This piece ends a robot's forearm and carries its bending wrist. Datum is the wrist centre: x forward along the roll axis, y along the bend axis.

- x = −250: forearm end, 112 mm bore, eight M10 threads on a 152 circle.
- Along x: a bevel shaft in two ball bearings, 68 × 12 mm behind x = −42 and 62 × 12 mm ahead of x = −256. It grows with heat. A retainer behind the second bearing, four M5 on a 78 circle, takes its thrust.
- x = 48: a bearing sleeve, 70 mm pilot, four M5 on an 82 circle.
- y = 62: the bend reducer, 72 mm pilot, eight M12 on a 100 circle, a 10 mm dowel.
- y = −70: a second sleeve, 52 mm pilot, four M6 on a 68 circle.
- Zero gauge: a 6 mm pin hole in the nose at y = 20, 30° behind the top, in line with the fork's when the bend is at zero.

The wrist's fork swings ±130° and then comes within 48 mm of the roll axis behind the centre. Peak bending is 2.2 kN m. Grease inside. Forty yearly.

The fork's swing limits the neck, so it is 90 mm across where the fork passes, 3 mm inside the free space. With a 52 mm core its section modulus is about 63,600 mm³, and 2.2 kN m gives 35 MPa. Strength is ample, but a slim neck also has to be stiff, so I choose ductile iron over aluminium and accept the weight.

It is sand cast round a single core whose passages cross in the nose, a 136 mm barrel along the bend axis. The flange is 20 mm thick, and a 6 mm spigot centres it in the forearm.

Both bearing seats let the outer rings slide in. The front one is open ahead, where its bearing slides as the shaft grows, and 1.5 mm deeper than the bearing, which so stays off the shoulder behind it; the rear one locates the shaft, between a relieved shoulder that touches only the outer ring and the retainer, which takes the gears' thrust. Plugged grease holes open through the nose's top and bottom.

The part in CadQuery (millimetres):

```python
"""Wrist base."""

import math
import cadquery as cq

PITCH = {5: 0.8, 6: 1, 12: 1.75}
CLEARANCE = {10: 11}
SLIDE = 0.02  # the middle of G6, on bores that an outer ring slides into
LEAD_IN = 1
BEND_DOWEL = (10, 24)
REAMING = 0.2
GAUGE = (6, 8)  # reamed holes on both sides of a joint; at its zero a two-pin gauge goes in
PORT, PORT_PITCH, PORT_THREAD = 10, 1, 12  # grease ports, for nipples DIN 71412 and plugs DIN 906
STOCK = 3  # on the machined faces of castings


def spaced(count, first=None):
    """Angles of an even circle of holes; unless told, they straddle the x axis."""
    return tuple((180 / count if first is None else first) + 360 * k / count for k in range(count))


# Bolts are (size, pcd, angles)
HUB_BOLTS = (12, 100, (55, 90, 125, 160, 200, 235, 270, 305))
B_DOWEL_AT = (-52, 0)
FLOAT = 1.5
WRIST_BACK = (132, 180)
WRIST_BOLTS, WRIST_PILOT, WRIST_SPIGOT, WRIST_PLAY = (10, 152, spaced(8, 0)), 112, 6, 0.08
WRIST_NECK = [(88, -228), (65, -223), (58, -205), (45, -172), (45, -30)]
WRIST_FLANGE_X, NOSE_R, NOSE_X, NOSE_Y, WRIST_BORE = (-250, -230), 68, 48, (-70, 62), 70
NOSE_BOLTS, SLEEVE_BOLTS, SLEEVE_PILOT = (5, 82, (30, 150, 210, 330)), (6, 68, spaced(4)), 52
WRIST_CORE = 26
NOSE_BORES = (45, 55)
BEARING_RELIEF = (57, 2)  # under the 6908, so that only its outer ring meets the casting
B_PINION_BEARING = 42
RETAINER_BOLTS = (5, 78, spaced(4))
BEARINGS = {"6908": (40, 62, 12), "6909": (45, 68, 12)}
WAYS = {"+X": (1, 0, 0), "-X": (-1, 0, 0), "+Y": (0, 1, 0), "-Y": (0, -1, 0), "+Z": (0, 0, 1), "-Z": (0, 0, -1)}


def facing(way, x=0, y=0, z=0):
    """A workplane on a face: its z points out of the face."""
    return cq.Workplane(cq.Plane((x, y, z), (0, 1, 0) if "X" in way else (1, 0, 0), WAYS[way]))


def circle_of(bolts):
    _, pcd, angles = bolts
    return [
        (pcd / 2 * math.cos(math.radians(angle)), pcd / 2 * math.sin(math.radians(angle)))
        for angle in angles
    ]


def seat(part, place, d, depth):
    """A bore that fits, with its lead-in."""
    return part.copyWorkplane(place).cskHole(d, d + 2 * LEAD_IN, 90, depth)


def tapped(part, place, bolts, depth):
    """Blind tapped holes, drilled two pitches deeper than the thread."""
    size = bolts[0]
    return (
        part.copyWorkplane(place)
        .pushPoints(circle_of(bolts))
        .cboreHole(size - PITCH[size], size, depth, depth + 2 * PITCH[size])
    )


def sliding_seat(part, place, name, room=0):
    _, outside, width = BEARINGS[name]
    return seat(part, place, outside + SLIDE, width + room)


NOSE_FACE, B_FACE, SLEEVE_SEAT = facing("+X", NOSE_X), facing("+Y", 0, NOSE_Y[1], 0), facing("-Y", 0, NOSE_Y[0], 0)
# The ports start over a face that may be left as cast
NOSE_PLUGS = [facing("+Z", z=NOSE_R + STOCK), facing("-Z", z=-NOSE_R - STOCK)]
REAR_X = WRIST_FLANGE_X[0] - WRIST_SPIGOT
NECK_BEARINGS = facing("-X", REAR_X), facing("+X", -B_PINION_BEARING)
NOSE_GAUGE = cq.Workplane(
    cq.Plane(cq.Location((0, 0, 0), (0, 1, 0), -30) * cq.Location((0, 20, NOSE_R + STOCK)))
)

# Neck with its flange and spigot, as (radius, x)
spigot = (WRIST_PILOT - WRIST_PLAY) / 2
neck = (
    cq.Workplane("YX")
    .polyline([
        (0, REAR_X),
        (spigot - LEAD_IN, REAR_X),
        (spigot, REAR_X + LEAD_IN),
        (spigot, WRIST_FLANGE_X[0]),
        (88, WRIST_FLANGE_X[0]),
        *WRIST_NECK,
        (0, WRIST_NECK[-1][1]),
    ])
    .close()
    .revolve(360, (0, 0), (0, 1))
)
back = facing("+X", WRIST_FLANGE_X[1]).circle(WRIST_BACK[1] / 2).circle(WRIST_BACK[0] / 2).extrude(8)

# Nose, flat in front
nose = (
    facing("-Y", 0, NOSE_Y[1], 0)
    .circle(NOSE_R)
    .extrude(NOSE_Y[1] - NOSE_Y[0])
    .cut(facing("+X", NOSE_X).rect(200, 200).extrude(30))
)

part = neck.cut(back).union(nose)

rear = facing("-X", WRIST_FLANGE_X[0])
part = part.copyWorkplane(rear).pushPoints(circle_of(WRIST_BOLTS)).hole(CLEARANCE[10], 25)

# Bores along the neck
part = part.copyWorkplane(NECK_BEARINGS[0]).hole(2 * WRIST_CORE, -B_PINION_BEARING - REAR_X)
part = seat(part, NOSE_FACE, WRIST_BORE, NOSE_X + B_PINION_BEARING)
part = sliding_seat(part, NECK_BEARINGS[1], "6909", FLOAT)
part = sliding_seat(part, NECK_BEARINGS[0], "6908")
part = part.copyWorkplane(NECK_BEARINGS[0]).hole(BEARING_RELIEF[0], BEARINGS["6908"][2] + BEARING_RELIEF[1])
part = tapped(part, NECK_BEARINGS[0], RETAINER_BOLTS, 11)
part = tapped(part, NOSE_FACE, NOSE_BOLTS, 11)

# Bores across the nose
part = seat(part, B_FACE, WRIST_BORE + 2, NOSE_BORES[0])
part = tapped(part, B_FACE, HUB_BOLTS, 22)
dowel, length = BEND_DOWEL
part = (
    part.copyWorkplane(B_FACE)
    .pushPoints([B_DOWEL_AT])
    .cboreHole(dowel - REAMING, dowel, length / 2 + 1, length / 2 + 3)
)
part = seat(part, SLEEVE_SEAT, SLEEVE_PILOT, NOSE_BORES[1])
part = tapped(part, SLEEVE_SEAT, SLEEVE_BOLTS, 14)

for plug in NOSE_PLUGS:
    part = part.copyWorkplane(plug).cboreHole(PORT - PORT_PITCH, PORT, STOCK + PORT_THREAD, STOCK + 40)
part = part.copyWorkplane(NOSE_GAUGE).hole(GAUGE[0], STOCK + GAUGE[1])

result = part
```
